- Wheel rim for a small off-road robot, in full view in a school catalogue. Datum: the end face of the drive coupling, against which the rim seats.
- The coupling ends in a 12 mm hexagon, 6 mm long, with an M4 thread in its end. The wheel's screw is M4 × 8, with an 8 mm head.
- A rubber tyre is glued on. Its two beads are 3.5 mm wide, on a 47 mm diameter, 24.8 mm apart over their outer sides and centred 0.5 mm inboard of the datum. They must be held sideways up to 50 mm diameter.
- A foam ring, 47 mm bore and 15 mm wide, sits between the beads.
- Motor screw heads reach to 16.6 mm inboard of the datum.
- Loads: 12.3 N standing, 0.49 N m of drive, and knocks from kerbs and furniture.
- 30,000 a year.

Thirty thousand spoked rims a year call for injection moulding, and ABS takes knocks and lacquer well. The mould halves meet behind the spokes. The bead grooves are undercut, so two slides form them.

Each groove lies between a 1.6 mm lip and a 1.2 mm rib, both 50 mm across. The ribs also keep the foam in place. The rim is 28 mm wide, and its inner edge stops 2.1 mm short of the motor's screw heads.

The hub has a hexagonal socket, 4.5 mm deep and 12.2 mm across flats, opening slightly toward its mouth. A 2 mm web is clamped between coupling and screw head, which sits in a 9 mm recess.

Twelve spokes, 2 to 2.5 mm wide and 5.5 mm deep, sweep outward from the hub to the barrel. At 0.49 N m each takes about 5 N at the hub: 0.49 / 0.0085 / 12. The bore and the spokes have 1° of draft, so the barrel's wall thins from 1.6 mm at the spokes to about 1.3 mm at the inner groove.

The model, in CadQuery:

```python
"""Rim. Z runs outward from its inner edge; the datum, the coupling's end face, lies at z = 14.5 (HUB_SEAT)."""

from math import cos, radians, tan
import cadquery as cq

HEX_AF = 12
RIM_D, RIM_W, LIP_W = 50, 28, 1.6
BARREL_D, RIM_WALL, BEAD_W, RIB_W = 47, 1.6, 3.5, 1.2
HUB_D, HUB_BACK, HUB_SEAT, HUB_WEB, HUB_FRONT = 17, 10, 14.5, 2, 18
SOCKET_AF, RECESS_D, M4_CLEAR = HEX_AF + 0.2, 9, 4.3
SPOKES, SPOKE_W, SPOKE_DEPTH = 12, 2.6, 5.5
SPOKE_FACE = [(8, 17), (12, 21.5), (16, 25), (23, 26.8)]  # radius, height
STUDS, STUD_D, STUD_H, STUD_CIRCLE = 6, 2, 1.2, 6.4
DRAFT = 1


def turned(profile):
    """A round piece from its half section (radius, z), revolved about Z."""
    return cq.Workplane("XZ").polyline(profile).close().revolve(360, (0, 0, 0), (0, 1, 0))


def spoke_back():
    """The surface behind the spokes (radius, z)."""
    return [(r, z - SPOKE_DEPTH) for r, z in SPOKE_FACE]


lip, seat, bore, lean = RIM_D / 2, BARREL_D / 2, BARREL_D / 2 - RIM_WALL, tan(radians(DRAFT))
back = spoke_back()
rib, waist, hub = LIP_W + BEAD_W, back[-1][1], HUB_D / 2
ridges = [(lip, 0.4), (lip, LIP_W), (seat, LIP_W), (seat, rib), (lip, rib), (lip, rib + RIB_W), (seat, rib + RIB_W)]

taper = (RIM_W - HUB_BACK) * lean
blade = (
    cq.Workplane("YZ")
    .workplane(offset=hub - 2)
    .polyline([(-SPOKE_W / 2, HUB_BACK), (SPOKE_W / 2, HUB_BACK), (SPOKE_W / 2 - taper, RIM_W), (taper - SPOKE_W / 2, RIM_W)])
    .close()
    .extrude(lip)
)
spoke = (
    cq.Workplane("XZ")
    .spline(SPOKE_FACE)
    .lineTo(*back[-1])
    .spline(back[-2::-1], includeCurrent=True)
    .close()
    .revolve(360, (0, 0, 0), (0, 1, 0))
    .rotate((0, 0, 0), (0, 0, 1), 180)  # keeps the seam off the spoke
    .intersect(blade)
)

rim = turned(
    [(bore + waist * lean, 0), (lip - 0.4, 0), *ridges, *((r, RIM_W - z) for r, z in ridges[:0:-1]), (lip, RIM_W),
     (bore + (RIM_W - waist) * lean, RIM_W), (bore, waist)]
).edges(">Z").fillet(1)

center = (
    turned([(0, HUB_BACK), (hub, HUB_BACK), (hub, HUB_BACK + 1), (hub - 0.1, HUB_FRONT), (RECESS_D / 2 + 0.3, HUB_FRONT),
            (RECESS_D / 2, HUB_SEAT + HUB_WEB), (0, HUB_SEAT + HUB_WEB)])
    .faces(">Z")
    .edges(cq.selectors.RadiusNthSelector(-1))
    .fillet(0.5)
)

stud = cq.Solid.makeCone(STUD_D / 2, STUD_D / 2 - 0.2, STUD_H)
studs = (
    cq.Workplane("XY", origin=(0, 0, HUB_FRONT))
    .polarArray(STUD_CIRCLE, 180 / SPOKES, 360, STUDS)
    .eachpoint(lambda loc: stud.moved(loc), True)
)

# the 12 mm wheel hexagon
socket = (
    cq.Workplane("XY", origin=(0, 0, HUB_BACK))
    .polygon(6, (SOCKET_AF + 0.1) / cos(radians(30)))
    .workplane(offset=HUB_SEAT - HUB_BACK)
    .polygon(6, SOCKET_AF / cos(radians(30)))
    .loft()
)

for k in range(SPOKES):
    center = center.union(spoke.rotate((0, 0, 0), (0, 0, 1), k * 360 / SPOKES))

result = (
    rim.union(center)
    .union(studs)
    .cut(socket)
    .cut(cq.Workplane("XY").circle(M4_CLEAR / 2).extrude(RIM_W))
)
```
